Seven ultrasonic sensors look out level through the sloping skirt of an outdoor robot. Design the holder that fixes one of them behind the skirt.

Datum: the point where the sensor's axis crosses the skirt's inner face. The skirt is 1.9 mm aluminium sheet at 48.15° to the horizontal, with an opening that is 27 mm round when seen along the axis. The sensor weighs 10 g. Its body is 26.9 mm in diameter and 12 mm long, with a rear flange of 30.9 mm; it is bonded in from behind.

Rain runs down the skirt, so keep the sensor's face at least 3 mm behind the opening's upper edge. Neighbouring axes are at least 55 mm apart at the skirt, but two pairs of them converge behind it, at 48.5°. A plate lies 27 mm below. Yearly need: 1,400.

A level sensor behind a sloping sheet needs a round socket with one slanted end. Stock 6061 tube gives the socket, and a single mitre cut gives the slope, which keeps 1,400 a year cheap. The cup is welded inside the skirt and powder-coated with it. Between the two, its bore is reamed to 27 mm, since neither stock tube nor a welded one is true to 0.1 mm. The bore is then plugged for the coating: 0.06 to 0.1 mm of powder a side would keep the sensor out.

The tube is 31.75 mm outside and 27 mm inside. The bore takes the 26.9 mm body with 0.1 mm of play for adhesive, and the 2.4 mm wall gives the 30.9 mm flange a seat at the square rear end.

That end is 28 mm behind the datum, so the sensor's face sits 16 mm behind it. The bore's upper edge meets the skirt 12.1 mm behind the datum, which leaves the face 3.9 mm behind that edge. Below, the slanted tube runs forward to the skirt. Where two axes converge, the rear ends are 33 mm apart between centres, and cups and flanges still clear each other by 3 mm.

CAD program (CadQuery, mm):

```python
"""Ranger cup."""

import math
import cadquery as cq

COVER_Z, COVER_TOP, COVER_RUN = 302, 369, 60
SLOPE = math.atan2(COVER_TOP - COVER_Z, COVER_RUN)
RANGER_D = 27
CUP_D = 31.75
CUP_L = 28

cover = cq.Plane(origin=(0, 0, 0), xDir=(1, 0, 0), normal=(0, math.cos(SLOPE), math.sin(SLOPE)))
above_cover = cq.Workplane(cover).rect(4 * CUP_L, 4 * CUP_L).extrude(2 * CUP_L)

cup = (
    cq.Workplane("XY", origin=(0, 0, -CUP_L))
    .circle(CUP_D / 2)
    .circle(RANGER_D / 2)
    .extrude(2 * CUP_L)
    .cut(above_cover)
)

result = cup
```
